A finger of either hand moves this slider along a pipette's toe to change the tip spacing. Coordinates in mm: x from the middle plane, y forward from the tip row's middle, z up from the fittings' ends, with the row open.

- Toe: flanks at x ±14.5 (z 40.4) and ±13.3 (z 59), then a curve with poles 13.3/59, 13/63.5, 8.5/66, 0/66. A ledge lies at z 40.
- Travel: 18.2 back, by at most 6 N.
- Preset stops: faces at y 50.4 and 10.2, 1.3 above the crown; they take 10 N and straddle the toe down to z 59.3, standing 0.9 out from its flanks. They are in place before the slider, which goes on from above.
- Drive blades: upright ears, outer faces x ±16.15, y 4.5–27.5, top z 47.3; M1.6 threads at y 8.3 and 23.5, z 44.5.
- Slits in both flanks, y −4.2 to 44.2, must stay covered.
- Brake pads: 4.2 mm, at y 16, z 50.3, press outward with 4.5 N each.
- Overall width: at most 45.
- Ethanol wiping; 4,000 a year.

The slits set the length. They are 48.4 mm long and the slider moves 18.2 mm, so its wings must be at least 66.6 mm long. I make them 69 mm.

Over the crown only a band 22 mm long is left, from y 28.4 to 50.4. It starts against the front stop and meets the rear one after exactly 18.2 mm.

An arch across the band gives the finger a hold from either side. It rises 4.6 mm above the band and makes the slider 40.4 mm wide. Solid, it would be over 6 mm thick and would sink in moulding, so a hollow beneath leaves about 2.4 mm.

The inside clears the toe by 0.25 mm from y 11 to 50. Before and beyond that the wings clear its flanks by 1.1 mm, so that they pass the stops with 0.2 mm to spare when the slider goes on. Pockets take the blades' ears and leave about 1.3 mm of wall for the countersunk screws. The pads' centres run along a plain strip from y 16 to 34. Each wing's slanted window lies behind that strip, with a small pointer mark below it.

PC-ABS suits a handled outer part. The mould opens upward, and a slide on each side forms window and screw holes.

CAD program (FreeCAD, mm):

```python
"""Slider."""

import math

import FreeCAD as App
import Part
from FreeCAD import Vector

CHANNELS, PITCH, PITCH_CLOSED = 8, 14.2, 9
TRAVEL = (CHANNELS - 1) / 2 * (PITCH - PITCH_CLOSED)
DRAFT = 0.7
SEAM = 59
TOE_TOP = 66
TOE_BASE = 14.5
TOE_SHOULDER = 13.3
ARCH_Y, ARCH_W, BAND_L, WING_Z, WING_FRONT, WING_BACK, WING_OFF = 39.4, 8.6, 22, 40.4, 63, -6, 3.2
SLIDER_SCREWS, SCREW_Z, WING_X, SLIDER_THREAD, SLIDER_HEAD = (23.5, 8.3), 44.5, 17.5, 1.6, 3
WINDOW, POINTER = [(15.5, 56), (4.5, 56), (0.8, 48.8), (11.5, 48.8)], 7
BLADE_T = 1.6
EAR_X = 14.55
EAR_TOP = 47.3
EAR_Y = (4.5, 27.5)
STOP_L = 11.6
STOP_EDGE = 0.9
STOPS = [ARCH_Y + (BAND_L + STOP_L) / 2, ARCH_Y - (BAND_L + STOP_L) / 2 - TRAVEL]


def polygon(points):
    """A closed wire through the points."""
    return Part.makePolygon(points + points[:1])


def bezier(points):
    """A Bezier edge with the points as its poles."""
    curve = Part.BezierCurve()
    curve.setPoles(points)
    return curve.toShape()


def turned(*profile):
    """A round solid about Z from corners (diameter, z)."""
    face = Part.Face(polygon([Vector(d / 2, 0, z) for d, z in profile]))
    return face.revolve(Vector(0, 0, 0), Vector(0, 0, 1), 360)


def drawn(y0, y1, z, lean=DRAFT):
    """A slab across the product, from y0 to y1 at height z, that narrows upward by the lean."""
    slope = math.tan(math.radians(lean))
    corners = [Vector(-30, y + way * h * slope, z + h) for y, way, h in ((y0, 1, -35), (y1, -1, -35), (y1, -1, 15), (y0, 1, 15))]
    return Part.Face(polygon(corners)).extrude(Vector(60, 0, 0))


def across(shape, y, z):
    """Puts a round feature in its place, with its axis pointing to +X."""
    place = App.Placement(Vector(0, y, z), App.Rotation(Vector(0, 1, 0), 90))
    return shape.transformed(place.toMatrix())


def saddle_section(offset, y, bottom, side=None):
    """The toe's cross-section, grown by offset on top and by side at the flanks."""
    side = offset if side is None else side
    lean = (TOE_BASE - TOE_SHOULDER) / (SEAM - WING_Z)
    x, top = TOE_SHOULDER + side, TOE_TOP + offset
    foot = x + lean * (SEAM - bottom)
    half = [(x, SEAM), (x - 0.3, TOE_TOP - 2.5 + offset), (8.5 + side, top), (0, top)]
    right, left = ([Vector(s * u, y, z) for u, z in half] for s in (1, -1))
    base = Part.makePolygon([left[0], Vector(-foot, y, bottom), Vector(foot, y, bottom), right[0]])
    return Part.Wire([bezier(right), bezier(left[::-1]), *base.Edges])


def saddle(offset, y0, y1, bottom=30, side=None):
    return Part.Face(saddle_section(offset, y0, bottom, side)).extrude(Vector(0, y1 - y0, 0))


def slider_room():
    """The toe's passage, wider where the wings go on past the stops, with a hollow under the arch and a pocket for the ear of each blade."""
    pocket = Part.makeLoft([polygon([Vector(s * (EAR_X + BLADE_T + (g - 0.2) * 0.6), y + e * g, z)
                                     for s, y, e in ((1, EAR_Y[0], -1), (1, EAR_Y[1], 1), (-1, EAR_Y[1], 1), (-1, EAR_Y[0], -1))])
                            for z, g in ((WING_Z - 1, 0.3), (EAR_TOP + 0.2, 0.15))], True, True)
    wide = saddle(0.2, -20, 80, side=STOP_EDGE + 0.2).cut(
        drawn(STOPS[1] + STOP_L / 2 + 0.8, ARCH_Y + BAND_L / 2 - 0.3, SEAM, -DRAFT))
    hollow = Part.makeLoft([saddle_section(0.1 + 4.2 * h, ARCH_Y + 2.3 * u, 30, 0.1 + 3 * h)
                            for u, h in ((-1, 0), (-0.3, 1), (0.3, 1), (1, 0))], True, True)
    return saddle(0.25, -20, 80).fuse([pocket, hollow, *wide.Solids])


def slider_holes(side):
    """The window, its pointer and the countersunk holes of the right (1) or left (-1) wing."""
    clear, sink = SLIDER_THREAD + 0.2, SLIDER_HEAD + 0.2
    inner = polygon([Vector(13, y, z) for y, z in WINDOW])
    outer = inner.makeOffset2D(6 * math.tan(math.radians(8)), 2)  # 2: sharp corners
    window = Part.makeLoft([inner, outer.translated(Vector(6, 0, 0))], True, True)
    pointer = across(turned((0, WING_X - 0.55), (1, WING_X - 0.55), (1.3, 19), (0, 19)), POINTER, WINDOW[-1][1] - 1.5)
    screws = [across(turned((0, 15), (clear, 15), (clear, WING_X - 0.86), (sink, WING_X - 0.16), (sink, 19), (0, 19)), y, SCREW_Z)
              for y in SLIDER_SCREWS]
    holes = window.fuse([pointer, *screws])
    return holes if side > 0 else holes.mirror(Vector(0, 0, 0), Vector(1, 0, 0))


front, back, shoulder = ARCH_Y + BAND_L / 2, ARCH_Y - BAND_L / 2, SEAM - 0.3
outline = [(WING_BACK, WING_Z), (WING_FRONT, WING_Z), (WING_FRONT - 0.8, shoulder), (front, shoulder), (front - 0.15, 70),
           (back + 0.15, 70), (back, shoulder), (WING_BACK + 7.5, shoulder), (WING_BACK + 2.5, 49)]
side_view = Part.Face(polygon([Vector(-25, y, z) for y, z in outline])).extrude(Vector(50, 0, 0))
slider = saddle(2.1, -10, 70, side=WING_OFF).common(side_view)
# the arch that the fingers take
arch = Part.makeLoft([saddle_section(1.9 + 4.8 * h, ARCH_Y + u * ARCH_W / 2, WING_Z, WING_OFF - 0.2 + 2.7 * h)
                      for u, h in ((-1, 0), (-0.55, 0.6), (0, 1), (0.55, 0.6), (1, 0))], True, False, False, 8)
slider = slider.fuse(arch).removeSplitter()
slider = slider.cut([slider_room(), slider_holes(1), slider_holes(-1)]).removeSplitter()

result = slider
Part.show(result)
```
